- Joins a drone's leg to its skid, and is the point that touches the ground.
- Skid: a tube of 12 mm outside diameter that runs through unbroken.
- Leg: a tube of 16 mm outside diameter with a 2 mm wall. It comes from above in the skid's own plane, leaning 5.4 degrees from vertical, and ends 9 mm above the skid's axis.
- The leg is straight for its lowest 27 mm.
- Both tubes are painted aluminium and are bonded in.
- Load: 410 N down the leg in a hard landing.
- Grass, gravel, wet ground. The skid should slide without catching.
- 400 a year.

Two bores of different size cross at an odd angle here, and the outside should flow from one to the other. Printed in PA12 this takes no tool, and one shape serves front and rear when turned round.

The skid's bore is 12.3 mm and the leg's 16.3 mm, each with 0.3 mm for epoxy. The sleeve along the skid is 56 mm long and narrows at both ends to a step of 1.1 mm, which leaves little to catch. The leg's socket is 18 mm deep, within the straight part of the tube, and has a small lead-in.

Landing load need not pass through the glue: the leg's end stands on a floor above the skid, 2 mm thick at its thinnest. Its ring of 88 mm² presses with 410 / 88 = 4.7 MPa. The neck widens along the skid toward its foot, to spread that load.

CAD program (build123d, mm):

```python
"""Tee."""

import math
from build123d import *

CUT = Mode.SUBTRACT
BOND = 0.3  # glue gap on a diameter
LEAD_IN = 0.5
SKID_Z = 7.5
SKID_D = 12
LEG_D = 16
LEG_TOP_Z = 317
LEG_TOP_Y = 101
LEG_FOOT_Y = 130
LEG_LEAN = math.degrees(math.atan2(LEG_FOOT_Y - LEG_TOP_Y, LEG_TOP_Z - SKID_Z))
LEG_START = 9
TEE_L, TEE_H, TEE_D = 56, 27, 20


def half_section(*points):
    """The outline (radius, z) of a round piece, to be revolved about Z."""
    with BuildSketch(Plane.XZ) as section:
        with BuildLine():
            Polyline(*points, close=True)
        make_face()
    return section.sketch


branch = Plane(Rot(LEG_LEAN, 0, 0))
with BuildPart() as tee:
    sleeve = half_section((0, -TEE_L / 2), (SKID_Z - 0.4, -TEE_L / 2), (SKID_Z, 8 - TEE_L / 2), (SKID_Z, TEE_L / 2 - 8), (SKID_Z - 0.4, TEE_L / 2), (0, TEE_L / 2))
    add(Rot(90, 0, 0) * revolve(sleeve, Axis.Z, mode=Mode.PRIVATE))
    for z, wide, long in ((1, 6.8, 19), (LEG_START, TEE_D / 2 - 0.5, 15.5), (18, TEE_D / 2, 12.5), (TEE_H, TEE_D / 2 - 0.3, TEE_D / 2 + 0.5)):
        with BuildSketch(branch.offset(z)):
            Ellipse(long, wide, rotation=90)
    loft()
    Cylinder((SKID_D + BOND) / 2, TEE_L, rotation=(90, 0, 0), mode=CUT)
    with Locations(branch.offset(TEE_H)):
        CounterSinkHole((LEG_D + BOND) / 2, (LEG_D + BOND) / 2 + LEAD_IN, TEE_H - LEG_START, 90)

result = tee.part
```
